- Protects a 76 mm loudspeaker on a ward robot from fingers and cleaning cloths, and lets speech through.
- It lies in a round rebate of 97.7 mm diameter and 1.2 mm depth. The opening behind the rebate is 92 mm.
- The speaker's surround is 1.8 mm behind the floor of the rebate and must never be touched.
- Load: a cloth pressed on with 20 N.
- Disinfectant every day.
- 100 pieces a year.

A flat disc does this job, and cutting it by laser needs no tool. I take 0.76 mm DC01 sheet, 97 mm across, so it drops into the 97.7 mm rebate and ends 0.44 mm below the front. It is tumbled and powder coated against disinfectant.

The rim rests on a ledge 2.5 mm wide, where it is bonded. Inside that there are 169 holes of 3 mm on rings 6 mm apart, which keeps at least 3 mm of steel between holes. The last ring has a radius of 42 mm, so no hole runs onto the ledge. The holes open about 18% of the 92 mm opening.

Under 20 N spread over the disc, a solid plate would sag 0.1 mm. The holes may double or treble that, still far from the surround at 1.8 mm.

The part in CadQuery (millimetres):

```python
"""Speaker grille."""

from math import cos, radians, sin
import cadquery as cq


def circle(r, count, start=0):
    return [(r * cos(radians(start + k * 360 / count)), r * sin(radians(start + k * 360 / count))) for k in range(count)]


grille_d, grille_t, grille_hole, grille_pitch = 97, 0.76, 3, 6

holes = [(0, 0), *[p for k in range(1, 8) for p in circle(k * grille_pitch, 6 * k)]]

grille = (
    cq.Workplane("XY")
    .circle(grille_d / 2)
    .pushPoints(holes)
    .circle(grille_hole / 2)
    .extrude(grille_t)
)

result = grille
```
